- This piece is one of two equal links, side by side in a 6.4 mm gap, that form half of a toggle in crimping pliers. Together they push with up to 2.9 kN.
- Datum: the knee pin, 5 mm in diameter. X runs along the moving handle, tool open.
- Far end: turns in an open round socket, 7.1 mm in diameter, centred at (−11.4, 17.7).
- Stroke: the link turns 68° clockwise against the handle. It must then stop against a round lug of 6.3 mm radius, whose centre is 12.8 mm from the knee, with 160° between lug and socket.
- Ratchet: a pawl pivots on the handle at (21.0, −0.7). Its nose reaches 6.95 mm from there and leans either way. It must block opening from about 43° and be free at 66°, holding about 0.7 kN.
- Oiled, dusty.
- 200,000 a year.

Teeth, bearing and stop are all on one flat shape, so I blank it from 3 mm 42CrMo4, mill the teeth and harden it to 52 HRC. Two layers fill 6.0 of the 6.4 mm gap.

The far end is a 7 mm round, with 0.1 mm of play in its socket. Next to it the shank is about 5 mm wide: 1,450 N / (5 × 3) is 97 MPa. The eye is 11.4 mm across round a 5.1 mm hole.

Four saw teeth stand round the knee, 7.5° apart, with rounded tips at 15.4 mm and rounded roots at 14.6 mm. Standing straight, the pawl's nose would reach to about 14 mm from the knee, so it has to lean while a tooth is opposite, and props against the steep sides. The pitch is about 2 mm. Finer teeth would hold sooner between steps, but with thinner roots.

The heel has a hollow of 6.3 mm radius that seats on the lug at 160°. It stops the toggle 20° short of straight, over an area rather than at a point.

The part in FreeCAD (millimetres):

```python
"""Link."""

import math

import FreeCAD as App
import Part
from FreeCAD import Vector


def polar(radius, angle):
    return Vector(radius * math.cos(math.radians(angle)), radius * math.sin(math.radians(angle)), 0)


LAYER_T = 3
PLAY = 0.1
SOCKET = Vector(47.5, -0.5, 0)
BALL_D = 7
LUG_R = 6.3
ELBOW, HANDLE_ANGLE = Vector(27.2, -15.2, 0), -55.5
KNEE, PIN_D = Vector(10.8, 7.4, 0), 5
THROW = polar(0.3, 20)
TOGGLE_SHUT, EYE_R = 160, 5.7  # the angle at the knee at the end of the stroke, and the eye round its pin
HEEL = [(-5, -2.7, 0), (4, -4, 0), (6, -8, 0), (9.5, -6, 2), (9.3, 1.8, 3)]
TEETH, TOOTH_PITCH, FIRST_TOOTH, CATCH, TIP_R, ROOT_R, TIP_ROUND, ROOT_ROUND = 4, 7.5, 28, 1.9, 15.6, 14.2, 0.2, 0.5
IN_BODY = App.Placement(ELBOW, App.Rotation(Vector(0, 0, 1), HANDLE_ANGLE))
BALL, CRANK = IN_BODY.inverse().multVec(SOCKET) - KNEE, THROW - KNEE
SWING = TOGGLE_SHUT - math.degrees(BALL.getAngle(CRANK))  # of the knee


def rounded(corners):
    """A plate through corners (x, y, radius)."""
    points = [Vector(x, y, 0) for x, y, _ in corners]
    plate = Part.Face(Part.makePolygon(points + points[:1])).extrude(Vector(0, 0, LAYER_T))
    for x, y, radius in corners:
        if radius:
            middle = Vector(x, y, LAYER_T / 2)
            edge = min(plate.Edges, key=lambda e: e.CenterOfMass.distanceToPoint(middle))
            plate = plate.makeFillet(radius, [edge])
    return plate


def corner(spot, radius=0):
    return spot.x, spot.y, radius


tooth = [(TIP_R, 0, TIP_ROUND), (ROOT_R, CATCH, ROOT_ROUND)]
teeth = [corner(polar(r, FIRST_TOOTH + k * TOOTH_PITCH + a), radius) for k in range(TEETH) for r, a, radius in tooth][:-1]
shank = [(4.2, 10.9, 4), corner(BALL + polar(2.5, -15)), corner(BALL + polar(2.5, 240)), (-12.6, 11.5, 5)]
seat = App.Rotation(Vector(0, 0, 1), SWING).multVec(CRANK)

link = rounded([*HEEL, *teeth, *shank])
link = link.fuse(Part.makeCylinder(EYE_R, LAYER_T))
link = link.fuse(Part.makeCylinder(BALL_D / 2, LAYER_T, BALL))
# the heel's seat on the lug ends the stroke
link = link.cut(Part.makeCylinder(LUG_R, LAYER_T, seat))
link = link.cut(Part.makeCylinder((PIN_D + PLAY) / 2, LAYER_T))

result = link.removeSplitter()
Part.show(result)
```
